This gland closes one end of a moving hydraulic cylinder and guides it on a fixed, chromed rod of 34.96 mm.

All lengths are from the clamp face it bears on. Behind that face is a clamp bore, 50 H7 and 46 mm deep, with a 55 mm recess 4 mm deep at its mouth. In front, the barrel (50 H8 bore, 60 mm outside) begins at 38 mm; do not enter it by more than 10 mm. Four 8 mm tie rods on a 57 mm square pass outside. The piston, 49.4 mm across, stops against your end face, and a ring on the rod, 39.5 mm across, stands 2 mm ahead of it.

Two G1/4 adapters with 20.6 mm sealing washers connect at 19 mm, 120° apart round the axis: one brings oil in, the other passes it on. Pressure is 140 bar, 210 in proof; thrust on the clamp is 14 kN; side load about 350 N. Dirt and rain reach the rod. Make 800 a year.

I use the whole clamp bore. A neck of 49.92 mm, 45.5 mm long, carries the wiper at its outer end and then a 30 mm lined bush, so the guide lies inside the clamp. The U-cup sits inboard of the bush, which therefore runs without pressure.

The 66 mm body clears the tie rods and bears on the clamp outside its recess: about 940 mm², so 14 kN gives 15 N/mm². A 9 mm spigot with an O-ring enters the barrel. Oil runs along the rod in a 37.5 mm bore, an annulus of about 145 mm², which joins both ports to the chamber. The bore opens to 42 mm for the last 2.5 mm, to clear the ring and let oil under a seated piston.

The ports are spot-faced at 31.25 mm from the axis, just deep enough for a full 21 mm seat.

Loads are low and the part travels, so 6061-T6 serves. It is turned from bar, and the ports are milled.

CAD program (build123d, mm):

```python
"""Rear gland."""

from build123d import *

EDGE, CHAMFER = 0.5, 1  # broken edges, chamfered ends
SLIP = 0.04
SEAT_D = 50
BARREL_D = 60
BARREL_BORE = 50  # H8
GLAND_D, GLAND_L = 66, 38
NECK_L, SPIGOT_L, LAND_D = 45.5, 9, 35.4
NECK_D = SEAT_D - 2 * SLIP  # its bush swells it by 0.03
GALLERY_D, GALLERY_FROM = 37.5, 10  # the oil's way along the rod
GALLERY_MOUTH_D, GALLERY_MOUTH_L = 42, 2.5  # clears the retaining ring, and lets the oil under a seated piston
WIPER_D, WIPER_L, WIPER_LIP_D, WIPER_LIP_L = 43, 7, 40.5, 2  # ISO 6195 type A: a groove behind a lip
LINER_D = 39
LINER_L = 30
CUP_D = 43
CUP_GROOVE = 6.3
CORD_DEPTH = 2
CORD_GROOVE = 3.3
CORD_AT = 4.5
G14_D = 13.16
PORT_SEAT = 31.25
PORT_SPOT_D = 21
PORT_SPREAD = 120
REAR_PORTS = (0, PORT_SPREAD)
OVER = Rot(X=180)


def half_section(*points):
    """Radius and height of a turned shape, to revolve about z."""
    with BuildSketch(Plane.XZ) as section:
        Polygon(*points, align=None)
    return section.sketch


def turned(*points):
    with BuildPart() as piece:
        revolve(half_section(*points), Axis.Z)
    return piece.part


def ring(bore, outside, length, start=0):
    with BuildPart() as piece:
        with BuildSketch(Plane.XY.offset(start)):
            Circle(outside / 2)
            Circle(bore / 2, mode=Mode.SUBTRACT)
        extrude(amount=length)
    return piece.part


def peg(d, start, end):
    return turned((0, start), (d / 2, start), (d / 2, end), (0, end))


def rims(piece, *places):
    """The round edges of a piece, each given by its diameter and height."""
    circles = piece.edges().filter_by(GeomType.CIRCLE)
    return [edge for edge in circles for d, z in places if abs(2 * edge.radius - d) + abs(edge.arc_center.Z - z) < 0.001]


ports = REAR_PORTS

spigot, top, wiper_end = BARREL_BORE - SLIP, GLAND_L + SPIGOT_L, WIPER_L - NECK_L
with BuildPart() as body:
    add(peg(NECK_D, -NECK_L, 0))
    add(peg(GLAND_D, 0, GLAND_L))
    add(peg(spigot, GLAND_L, top))
    with Locations((0, 0, top)):
        CounterBoreHole(LAND_D / 2, GALLERY_D / 2, top - GALLERY_FROM)
        Hole(GALLERY_MOUTH_D / 2, GALLERY_MOUTH_L)
    with Locations(Pos(0, 0, -NECK_L) * OVER):
        CounterBoreHole(LINER_D / 2, WIPER_LIP_D / 2, WIPER_L, WIPER_L + LINER_L)
    add(peg(WIPER_D, WIPER_LIP_L - NECK_L, wiper_end), mode=Mode.SUBTRACT)
    chamfer(rims(body, (GLAND_D, GLAND_L)), CHAMFER)
    chamfer(rims(body, (GLAND_D, 0), (spigot, top), (NECK_D, -NECK_L), (LINER_D, wiper_end)), EDGE)
    add(peg(CUP_D, 0, CUP_GROOVE), mode=Mode.SUBTRACT)
    add(ring(BARREL_BORE - 2 * CORD_DEPTH, BARREL_D, CORD_GROOVE, GLAND_L + CORD_AT - CORD_GROOVE / 2), mode=Mode.SUBTRACT)
    with Locations(*[Pos(0, 0, GLAND_L / 2) * Rot(Z=angle) * Rot(Y=90) for angle in ports]):
        add(peg(G14_D, 0, GLAND_D), mode=Mode.SUBTRACT)  # ISO 1179-1 G1/4 port
        add(peg(PORT_SPOT_D, PORT_SEAT, GLAND_D), mode=Mode.SUBTRACT)

result = body.part
```
